- Job: the outer half of a prosthetic elbow's housing. It carries the forearm drive's hub and closes on an inner half.
- Datum: z is the elbow axis, the joint plane is z = 0, the upper arm lies toward −x.
- Hub: 24.8 mm, turning, with a 26.4 mm collar that ends at z = 23.1.
- Inside, a 47 mm drum turns up to z = 15, and two cams on it reach z = 20 within a radius of 20.2 mm.
- Outside, the forearm swings at radius 34.5 mm, and its arm passes at z = 28.3.
- At x = −41 the neck meets a 69 mm round cup. The cup's 4 mm lugs, centred on z = 0, are held by M3 screws at x = −29.5, y = ±21.5.
- The inner half has a lip 1.5 mm high, radius 30.65 to 31.7 mm, from −85° to 65°.
- A board 31 × 1.6 mm stands across x, its face at −27.1 and its top at z = 23.
- A 5 mm grommet sits on the joint at 75°.
- Loads: 60 N on the hub; 19 N m into the lugs.
- 300 a year, worn against clothing and sweat.

Bearing, screw bosses, board slots and a curved shell all face the joint, so one injection moulding can form them with a core that pulls straight out. I use PBT with 30% glass: it is stiff and takes up little water.

The wall is 2.4 mm. A 31 mm pad thickens it at the axis, and the hub runs directly in a 25 mm bore there. 60 N over about 25 × 4 mm is 0.6 MPa, so no separate bush is needed. The pad ends at z = 28, 0.3 mm under the passing arm.

The bosses start at z = 2, on the lugs' faces, and are cored 4 mm for brass M3 inserts. The lugs' couple is 19 N m / 43 mm, about 440 N at each screw. Two ribs with slots that narrow to 1.8 mm hold the board without screws.

Round the ball a step 1.6 mm deep takes the other half's lip with 0.1 mm of play and leaves 1.2 mm of wall outside it. Bosses, ribs and bore have 0.6° of draft.

The part in build123d (millimetres):

```python
"""Outer housing."""

import functools
import math
from build123d import *

MOULD_PLAY = 0.2
LEAD_IN = 0.3
DRAFT = 0.6
INSERT_OD = {3: 4, 4: 5}
SEAM = 41
CUP_D = 69
LUG_T = 4
BALL_R, HOUSING_HALF, BALL_FULL = 33, 28, 2.7
HOUSING_WALL = 2.4
HOUSING_NECK = [(-SEAM - 10, 0, 0, 34.5, 34.5, 2, 0), (-SEAM + 1, 0, 0, 34.5, 34.5, 2, 0), (-34, 0, 0, 34.3, 33.2, 2.05, 0), (-27, 0, 0, 34, 30.2, 2.3, 0),
                (-18, 0, 0, 33.6, 28, 2.6, 0), (-9, 0, 0, 33.3, 27.7, BALL_FULL, 0)]
PAD_D, BEARING_Z, JOINT_LIP, LIP_ENDS = 31, 23.5, 1.5, (-85, 65)
CASE_SCREW_X = -29.5
CASE_SCREW_Y = 21.5
CASE_BOSS_D = 7.6
CASE_BOSS_CORE = 20.3
RIB_T = 1.6
GROMMET_WAY = 75
GROMMET_D = 5
HUB_D = 25
BOARD_X = -27.1
BOARD_W = 31
BOARD_TOP = 23
BOARD_T = 1.6
BOARD_SLOT = 1.5
BASE = (Align.CENTER, Align.CENTER, Align.MIN)


def polar(r, angle, start=(0, 0)):
    return start[0] + r * math.cos(math.radians(angle)), start[1] + r * math.sin(math.radians(angle))


def lean(height, angle=DRAFT):
    return abs(height) * math.tan(math.radians(angle))


def section(*points):
    """Half a turned section, from (radius, z) corners; a third number rounds a corner."""
    face = Face(Wire.make_polygon([(r, z, 0) for r, z, *_ in points]))
    for r, z, rounding in (point for point in points if len(point) > 2):
        face = face.fillet_2d(rounding, [face.vertices().sort_by_distance((r, z, 0))[0]])
    return Plane.XZ * face


def fan(r0, r1, start, end):
    """Part of a ring (or, from r0 = 0, of a disc) between two angles."""
    arc = lambda r: Edge.make_three_point_arc(*(polar(r, a) for a in (start, (start + end) / 2, end)))
    sides = [Edge.make_line(polar(r0, a), polar(r1, a)) for a in (start, end)]
    return Face(Wire([arc(r1), *sides, *([arc(r0)] if r0 else [])]))


def eased(rows, count):
    """Rows at even steps, on curves that pass through the given ones and never overshoot them."""
    gaps = [math.hypot(math.dist(a[:3], b[:3]), max(abs(b[3] - a[3]), abs(b[4] - a[4]))) for a, b in zip(rows, rows[1:])]
    rates = [[(v - u) / h for u, v in zip(a, b)] for a, b, h in zip(rows, rows[1:], gaps)]
    slopes = [rates[0], *([2 * p * q / (p + q) if p * q > 0 else 0 for p, q in zip(a, b)] for a, b in zip(rates, rates[1:])), rates[-1]]
    out = []
    for i in range(count):
        s, k = i * sum(gaps) / (count - 1), 0
        while k < len(gaps) - 1 and s > gaps[k]:
            s, k = s - gaps[k], k + 1
        t, h = s / gaps[k], gaps[k]
        out.append([(1 + 2 * t) * (1 - t) ** 2 * a + t * (1 - t) ** 2 * h * p + t * t * (3 - 2 * t) * b + t * t * (t - 1) * h * q
                    for a, b, p, q in zip(rows[k], rows[k + 1], slopes[k], slopes[k + 1])])
    return out


def flowing(rows, wall=0, tip=0, bent=False, count=18):
    """A smooth body through rows, less a wall; tip rounds its far end, and with bent the sections stand square to its path."""
    heading = lambda r, k: Vector(r[min(k + 1, len(r) - 1)][0] - r[max(k - 1, 0)][0], (r[min(k + 1, len(r) - 1)][1] - r[max(k - 1, 0)][1]) * bent).normalized()
    rows = [(x, y, z, a - wall, b - wall, n, arch) for x, y, z, a, b, n, arch in rows]
    if tip:
        (x, y, z, a, b, n, arch), way = rows[-1], heading(rows, len(rows) - 1) * (tip - wall)
        for out, size in (polar(1, 90 - angle) for angle in (25, 45, 62, 78)):
            rows.append((x + way.X * out, y + way.Y * out, z, a * size, b - a * (1 - size) if b > 2 * a else b * size, n, arch))
    rows, wires = eased(rows, count), []
    for k, (x, y, z, a, b, n, arch) in enumerate(rows):
        way, points = heading(rows, k), []
        for c, s in (polar(1, 15 * i + 217.5) for i in range(24)):
            full = (abs(c) ** n + abs(s) ** n) ** (-1 / n)
            across = a * c * full + arch * (s * full - 0.45) ** 2 / 2
            points.append(Vector(x - way.Y * across, y + way.X * across, z + b * s * full))
        wires.append(Wire([Edge.make_spline(points, periodic=True, parameters=list(range(25)))]))
    return Solid.make_loft(wires)


@functools.cache
def housing_body(wall=0):
    """The neck, and a ball that is round in plan and flattened towards the pivots."""
    depth, width = BALL_R - wall, HOUSING_HALF - 0.4 - wall
    neck = [(x - wall / 2 * (x < -SEAM), y, z, a - wall, b - wall, n, arch) for x, y, z, a, b, n, arch in HOUSING_NECK]
    ball = [(depth * s, 0, 0, depth * c, width * (1 - s ** BALL_FULL) ** (1 / BALL_FULL), 2 + (BALL_FULL - 2) * c, 0) for c, s in (polar(1, a) for a in range(0, 85, 7))]
    nose = Face(Wire.make_polygon([(ball[-1][0] - 0.05 - lean(z, 1), -CUP_D, z) for z in (-CUP_D, 0, CUP_D)] + [(-CUP_D, -CUP_D, CUP_D), (-CUP_D, -CUP_D, -CUP_D)]))
    return flowing(neck + ball, count=29) & Solid.extrude(nose, (0, 2 * CUP_D, 0))


def housing_side(side, mouth=SEAM, draft=DRAFT):
    """The room of one half: its side of the joint, as far as the drafted mouth."""
    corners = [(-mouth, 0), (2 * BALL_R, 0), (2 * BALL_R, side * CUP_D), (-mouth + lean(CUP_D, draft), side * CUP_D)]
    return Solid.extrude(Plane.XZ.offset(CUP_D) * Face(Wire.make_polygon(corners)), (0, 2 * CUP_D, 0))


def joint_lip(play):
    """The inner half of the wall, round the ball, where the halves overlap."""
    middle = BALL_R - HOUSING_WALL / 2
    return Solid.extrude(Pos(0, 0, -0.5) * fan(middle - 1.15 - 10 * play, middle - 0.1 + play, LIP_ENDS[0] - 10 * play, LIP_ENDS[1] + 10 * play), (0, 0, JOINT_LIP + 0.5 + play))


def grommet_hole():
    return Solid.make_cylinder(GROMMET_D / 2, 4 * HOUSING_WALL, Plane((*polar(BALL_R - 2 * HOUSING_WALL, GROMMET_WAY), 0), x_dir=(0, 0, 1), z_dir=(*polar(1, GROMMET_WAY), 0)))


screws = [(CASE_SCREW_X, side * CASE_SCREW_Y, LUG_T / 2) for side in (1, -1)]
with BuildPart() as fittings:
    with Locations(*screws):
        Cone(CASE_BOSS_D / 2, CASE_BOSS_D / 2 + lean(BALL_R), BALL_R, align=BASE)
    with BuildSketch(Plane.XY.offset(LUG_T / 2)):  # slotted ribs for the limit board
        with Locations(*[(BOARD_X - BOARD_T / 2, side * (BOARD_W / 2 + 0.6)) for side in (1, -1)]):
            Rectangle(BOARD_T + 2 * RIB_T, 2 * BOARD_SLOT + 1.2)
    extrude(amount=BALL_R, taper=-DRAFT)
    with BuildSketch(Plane.XY.offset(BOARD_TOP)):
        with Locations((BOARD_X - BOARD_T / 2, 0)):
            Rectangle(BOARD_T + MOULD_PLAY, BOARD_W + MOULD_PLAY)
    extrude(amount=-BOARD_TOP, taper=-DRAFT, mode=Mode.SUBTRACT)
    add(housing_body(HOUSING_WALL / 2), mode=Mode.INTERSECT)
with BuildPart() as half:
    add(housing_body())
    add(housing_body(HOUSING_WALL), mode=Mode.SUBTRACT)
    add(housing_side(1), mode=Mode.INTERSECT)
    add(fittings.part)
    revolve(section((0, BEARING_Z), (PAD_D / 2, BEARING_Z), (PAD_D / 2 + 0.1, HOUSING_HALF - 2.5), (PAD_D / 2, HOUSING_HALF), (0, HOUSING_HALF)), Axis.Z)
    revolve(section((0, BEARING_Z), (HUB_D / 2 + LEAD_IN, BEARING_Z), (HUB_D / 2, BEARING_Z + LEAD_IN), (HUB_D / 2 - lean(BALL_R - BEARING_Z), BALL_R), (0, BALL_R)),
            Axis.Z, mode=Mode.SUBTRACT)  # the hub's bearing
    with Locations(*screws):
        Cone(INSERT_OD[3] / 2, INSERT_OD[3] / 2 - lean(CASE_BOSS_CORE), CASE_BOSS_CORE, align=BASE, mode=Mode.SUBTRACT)
    add(joint_lip(0.1), mode=Mode.SUBTRACT)
    add(grommet_hole(), mode=Mode.SUBTRACT)

result = half.part
```
